Three small blades swing freely under a disc that spins at 2,800 rpm beneath a robotic mower. Design the disc.

Datum: the spindle hub's lower face, z up.
- Hub: centring spigot 14 mm across and 2.5 long; three M4 threads at radius 13. A screw with a 12 mm washer holds the hub on the spindle from below, and its head reaches down to z −5.7. Peak torque 0.6 N·m.
- Blade pivots: three, evenly spaced at radius 83. Each is an M4 shoulder screw from below, with a shoulder 6 mm across and 1.2 long. The blades are 0.7 mm thick and reach 27 mm out from the pivot, with their top face at z −9.3, and each pulls outward with 24 N. Owners change them often.
- A fixed shield above: its underside is at z 2 or higher beyond radius 34, and its skirt's inner radius is 115.
- No screw head at the centre may hang into the grass below the blades.
- Wet grass, stones, hose water. 30,000 a year.

I dish the disc. Its centre bolts flat to the hub, and beyond radius 46 it lies lower, with its underside at z −8.8, just above the blades. The hub's screw heads then stay inside the dish, about 3 mm above that underside.

Radius 95 covers the pivots and lets the blade tips stand out. The wall is 3 mm, with six ribs and a 2 mm rim on top against bending.

Blades get changed often, so threads in plastic won't last. Each pivot has an 11 mm boss with a through bore for a headed brass insert, put in from above. Its head can't pull through, and the screw's shoulder stops on brass, which leaves the blade 0.5 mm of play. 24 N on a seat of 6.3 × 7.2 mm is 0.5 MPa on average.

The bore is 5.8 mm and the insert goes in hot, so the knurl, 6.3 mm across, bites 0.25 mm a side. A bore of 6.22 mm would leave it only 0.04 mm a side: the insert could turn with the screw, and the blade couldn't be tightened safely. Round the bore the boss keeps a wall of 2.6 mm.

PA6-GF30 is tough enough for stones. Spinning stresses it by about 1 MPa. Moulding gives the same balance from piece to piece, without machining.

The part in CadQuery (millimetres):

```python
"""Blade disc. Here z is measured up from the ground; the spindle hub's lower face lies at z 55."""

import math
import cadquery as cq

CUT_Z = 45
WALL = 3
RIB = 1.8
FINE = 0.6


def slope(degrees):
    return math.tan(math.radians(degrees))


def polar(r, degrees):
    return r * math.cos(math.radians(degrees)), r * math.sin(math.radians(degrees))


def ring(count, r, first=0):
    return [polar(r, first + k * 360 / count) for k in range(count)]


def level(z):
    return cq.Workplane("XY", origin=(0, 0, z))


DISC_R, DISC_Z, DISC_SEAT, BLADE_R, BLADES, HUB_BOLTS = 95, CUT_Z + 1.2, 55, 83, 3, ring(3, 13, 30)
INSERT_D, INSERT_L = 6.3, 7.2  # under the head; it goes right through, so that the blade screw's shoulder bears on brass
INSERT_BORE = INSERT_D - 0.5  # the insert goes in hot, and its knurl bites 0.25 a side
SPIGOT_D = 14

pivots, top = ring(BLADES, BLADE_R), DISC_Z + WALL

disc = (
    cq.Workplane("XZ")
    .polyline([
        (SPIGOT_D / 2 + 0.1, DISC_SEAT - WALL),
        (23, DISC_SEAT - WALL),
        (46, DISC_Z),
        (DISC_R, DISC_Z),
        (DISC_R - 0.1, top + 2),
        (DISC_R - 2.4, top + 2),
        (DISC_R - 2.6, top),
        (46.4, top),
        (23.4, DISC_SEAT),
        (SPIGOT_D / 2 + 0.1, DISC_SEAT),
    ])
    .close()
    .revolve(360, (0, 0), (0, 1))
)
for r, bend in ((23, 6), (46, 10), (46.4, 7), (23.4, 9)):
    disc = disc.edges("%CIRCLE").filter(lambda e: abs(e.radius() - r) < 0.01).fillet(bend)

# drafted bosses for the inserts
boss_z, boss_h = top - 1, DISC_Z + INSERT_L - (top - 1)
bosses = level(boss_z).pushPoints(pivots).circle(11 / 2 + boss_h * slope(1)).extrude(boss_h, taper=1)

# drafted ribs, thinnest at their tips
rib_in, rib_out, rib_h = 36, DISC_R - 1.6, 2.2
grow = 2 * rib_h * slope(FINE)
ribs = (
    level(top - 0.4)
    .polarArray((rib_in + rib_out) / 2, 30, 360, 2 * BLADES)
    .rect(rib_out - rib_in + grow, RIB + grow)
    .extrude(rib_h, taper=FINE)
)

insert_bores = level(DISC_Z - 1).pushPoints(pivots).circle(INSERT_BORE / 2).extrude(INSERT_L + 2)
bolt_holes = level(DISC_SEAT - 4).pushPoints(HUB_BOLTS).circle(4.5 / 2).extrude(5)

result = disc.union(bosses).union(ribs).cut(insert_bores).cut(bolt_holes)
```
